Along the top and bottom of a double-glazed door window, a bar between the leaf's two skins must keep the panes apart and hold them against the skins; 480 are needed a year, with no budget for press tools or moulds. From the leaf's mid-plane, the skins' inner faces lie at ±21.7 mm; from the edge of their 400 x 585 mm cut-out, each 5 mm pane runs 10 mm under the skin in a sponge channel with 2 mm lips, to be squeezed by a third, and a 3 mm back, the channel also shows as a 12 mm black border inside the cut-out, and the honeycomb core begins 24 mm outside it. Matching uprights meet the bar at the corners, each pane weighs 3.2 kg and stands on the lower bar, and the visible face is seen through the glass.

One section can do all of this if it is shaped like a hat. Its crown is 28 mm wide and parts the panes. That leaves 21.7 - 14 = 7.7 mm beside it for a 5 mm pane and two 2 mm lips, so each lip is pressed to 1.35 mm, a third less.

The crown reaches 12 mm inside the cut-out and so backs the whole visible border. At 14 mm outside the cut-out the section steps out to the skins. Pane and sponge end at 13 mm, which leaves 1 mm of play, and the lower bar's steps carry the glass. Feet 10 mm wide give the glue its area on both skins and end where the core begins.

Walls of 1.5 mm are ample for two panes of 3.2 kg. Folding these steps true from sheet would be slow, so I extrude the bar in 6063-T6. It is sawn at 45 degrees, 400 mm long at the cut-out's edge, so that the corners close without extra pieces. Black powder coat matches the border.

CAD program (OpenSCAD, mm):

```openscad
// Window rail. Aluminium section between the skins; each pane is shut in between one of its ledges and a skin

$fn = 96;

PANEL = 1.5;
DOOR_T = 45;
DOOR_SKIN = 0.8;
WINDOW_W = 400;
BORDER = 12;
PANE_LAP = 10;
PANE_PLAY = 1;
PANE_EDGE = 3;
SPACER_T = 28;
SPACER_FOOT = 10;
REBATE = PANE_LAP + PANE_EDGE + PANE_PLAY;

// Cuts both ends of a bar along x at 45 degrees; it is this long at y = 0 and shorter toward +y.
module mitre(length) {
    reach = REBATE + SPACER_FOOT + BORDER;
    intersection() {
        children();
        linear_extrude(2 * DOOR_T, center = true)
            polygon([
                [-length / 2 - reach, -reach],
                [length / 2 + reach, -reach],
                [length / 2 - reach, reach],
                [reach - length / 2, reach]
            ]);
    }
}

module spacer_section() {
    skin = DOOR_T / 2 - DOOR_SKIN;
    ledge = SPACER_T / 2;
    foot = -REBATE - SPACER_FOOT;
    web = -REBATE - PANEL;
    lower = [[foot, -skin], [-REBATE, -skin], [-REBATE, -ledge], [BORDER, -ledge]];
    hollow = [[BORDER - PANEL, PANEL - ledge], [web, PANEL - ledge], [web, PANEL - skin], [foot, PANEL - skin]];
    half = concat(hollow, lower);
    upper = [for (i = [len(half) - 1 : -1 : 0]) [half[i][0], -half[i][1]]];
    polygon(concat(lower, upper, hollow));
}

module spacer(length) {
    mitre(length)
        rotate([90, 0, 90])
            linear_extrude(2 * length, center = true)
                spacer_section();
}

spacer(WINDOW_W);
```
